A robot's wheel hub is held on its shaft by one central screw, and this part spreads the screw's force.

- Hub: its end is a flat ring, 21 mm inside and 34 mm outside.
- Shaft: 20 mm across, its end 1 mm below the hub's face. The part must press on the hub and never touch the shaft.
- Screw: M8 button head, 14 mm across, 20 mm long, in a thread 19 mm deep.
- Side force from the wheel in a turn: 230 N, three times that in a knock.
- It sits in the open in the middle of the wheel's outer side, where hands can reach it.
- Needed: 40 a year.

An ordinary M8 washer, 16 mm across, would drop into the 21 mm mouth of the hub. This one is 32 mm across, so it covers most of the hub's flat ring and stays 1 mm inside its edge.

The screw's preload bends it more than the wheel does. At 5 kN it acts as a ring loaded about 4.5 mm inside its support: 5,000 × 4.5 / π / (23 × 3² / 6) = 210 MPa on average, with more at the edge of the bore. C45 takes that at 3 mm thickness, as long as the screw is tightened to a set torque of about 8 Nm.

It is turned from bar and parted off. The seating face is then ground, so that it bears evenly. The outer rim has a 1 mm chamfer on the exposed side for passing hands. The bore is 9 mm, and zinc protects the steel.

The part in CadQuery (millimetres):

```python
"""End washer."""

import cadquery as cq

CLEARANCE = {2: 2.4, 2.5: 2.9, 3: 3.4, 4: 4.5, 5: 5.5, 6: 6.6, 8: 9}
END_WASHER_D, END_WASHER_T = 32, 3

washer = (
    cq.Workplane("XY")
    .circle(END_WASHER_D / 2)
    .extrude(END_WASHER_T)
    .faces(">Z")
    .edges()
    .chamfer(1)
    .faces(">Z")
    .workplane(origin=(0, 0, END_WASHER_T))
    .hole(CLEARANCE[8])
)

result = washer
```
